Under a mower's deck, a V-belt runs from the engine to a generator, right above the cutter. It has to be shut off from grass and stones, yet be reachable for a new belt.

From the deck's top (z 0) and the machine's middle, y rearward, in mm:
1. The deck's underside is z −3.
2. The engine pulley is 112.6 across at y 5. The generator pulley is 101.6 across at y 217 and moves back up to 25 to tension the belt.
3. The lowest bolt head inside is at z −43.4.
4. A 45 mm hub turns through the guard at y 5. It widens to a flange from z −57 down.
5. Engine bolt heads start 62.8 either side of the centre line, at y −67 and 77.
6. Two blade bolts circle 180 from the hub's axis and pass under the guard, with their upper ends at z −55.5.
7. Four M5 weld studs with 6.5 mm flanges point down from the deck, 74 either side of the centre line, at y −5 and 272.

Wet clippings and small stones are thrown at it. Annual quantity: 300.

Stones rule out thin plastic, and 300 a year don't pay for a pressing die. A pan cut and folded from 2 mm S235 sheet takes the knocks.

Height is the tight dimension. The pan's floor lies from z −45 to −47, which is 1.6 mm under the bolt head, 10 mm above the turning flange and 8.5 mm above the ends of the blade bolts. Outside it is 124 mm wide, so it passes between the engine bolts with 0.8 mm a side and clears the larger pulley by 3.7. It runs from y −58 to 302, and with the belt fully tensioned 7 mm remain behind the generator pulley.

The hub passes through a 51 mm hole, with 3 mm all round. The walls end 1 mm below the deck, so the four folded feet seat properly. Each foot is 30 mm wide with a 7 mm hole for an M5 stud. Four nuts then release the pan, though the cutter has to come off first.

Notches cut clear of both bends would leave an opening 6 mm square and 8 mm high at each of the four lower corners, which lets 5 mm stones in. So the notches are cut only as far as the crossing of the bend lines, and the folded corners are welded shut from the floor to the rim.

CAD program (build123d, mm):

```python
"""Belt guard. A pan under the deck, whose top is z = 0; it shuts belt and pulleys off from the cutter."""

import math
from build123d import *

SIDES = (1, -1)
UP = (Align.CENTER, Align.CENTER, Align.MIN)
DOWN = (Align.CENTER, Align.CENTER, Align.MAX)
STUD_HOLE = 7
DECK_T = 3
ENGINE_Y = 5
BELT_GUARD_HALF, BELT_GUARD_T, BELT_GUARD_DEEP, BELT_GUARD_ENDS, BELT_GUARD_TAB = 62, 2, 47, (-58, 302), 30
BELT_GUARD_STUDS = [(s * (BELT_GUARD_HALF + 12), y) for s in SIDES for y in (-5, 272)]
BLADE_HUB_D = 45


def rounded(corners):
    """A face through corners (x, y) or (x, y, radius)."""
    points, edges, ends = [Vector(*c[:2]) for c in corners], [], []
    for k, corner in enumerate(corners):
        p, r = points[k], corner[2] if len(corner) > 2 else 0
        a, b = (points[k - 1] - p).normalized(), (points[(k + 1) % len(points)] - p).normalized()
        half = math.radians(a.get_angle(b)) / 2
        reach = r / math.tan(half)
        ends.append((p + a * reach, p + b * reach))
        if r:
            edges.append(Edge.make_three_point_arc(ends[-1][0], p + (a + b).normalized() * (r / math.sin(half) - r), ends[-1][1]))
    edges += [Edge.make_line(ends[k - 1][1], ends[k][0]) for k in range(len(ends)) if (ends[k - 1][1] - ends[k][0]).length > 1e-6]
    face = Face(Wire(edges))
    return face if face.normal_at().Z > 0 else Face(Wire([e.reversed() for e in face.outer_wire().order_edges()[::-1]]))


def folded(middle, t, r):
    """The section of sheet t thick that is bent along the middle line, with inside radius r."""
    points = [Vector(*p) for p in middle]
    normals = [Vector(-(b - a).Y, (b - a).X).normalized() for a, b in zip(points, points[1:])]
    left, right = [], []
    for k, p in enumerate(points):
        a, b = normals[max(k - 1, 0)], normals[min(k, len(normals) - 1)]
        out, turn = (a + b) * (t / 2 / (1 + a.dot(b))), a.cross(b).Z
        radii = (0, 0) if abs(turn) < 1e-9 else (r, r + t) if turn > 0 else (r + t, r)
        left.append(((p + out).X, (p + out).Y, radii[0]))
        right.append(((p - out).X, (p - out).Y, radii[1]))
    return rounded(right + left[::-1])


t, (front, rear) = BELT_GUARD_T, BELT_GUARD_ENDS
wall, foot, rim, top = BELT_GUARD_HALF - t / 2, 4 * t - BELT_GUARD_DEEP, -DECK_T - 1, -DECK_T - t / 2
with BuildPart() as hollow:
    with Locations((0, (front + rear) / 2, t - BELT_GUARD_DEEP)):
        Box(2 * (BELT_GUARD_HALF - t), rear - front - 2 * t, BELT_GUARD_DEEP, align=UP)
    fillet(hollow.edges().group_by(Axis.Z)[0], t)
with BuildPart() as guard:
    with Locations((0, (front + rear) / 2, -BELT_GUARD_DEEP)):
        Box(2 * BELT_GUARD_HALF, rear - front, rim + BELT_GUARD_DEEP, align=UP)
    fillet(guard.edges().group_by(Axis.Z)[0], 2 * t)  # the bends
    add(hollow.part, mode=Mode.SUBTRACT)  # the four corners are welded shut, and drawn so
    for x, y in BELT_GUARD_STUDS:
        s = math.copysign(1, x)
        with Locations((s * wall, y, rim)):
            Box(t, BELT_GUARD_TAB + 2 * t, 3 * t, align=DOWN, mode=Mode.SUBTRACT)
        extrude(Plane.XZ.offset(-y) * folded([(s * wall, foot), (s * wall, top), (x + s * 10, top)], t, t), BELT_GUARD_TAB / 2, both=True)
    with Locations(*BELT_GUARD_STUDS):
        Hole(STUD_HOLE / 2)
    with Locations((0, ENGINE_Y)):
        Hole(BLADE_HUB_D / 2 + 3)

result = guard.part
```
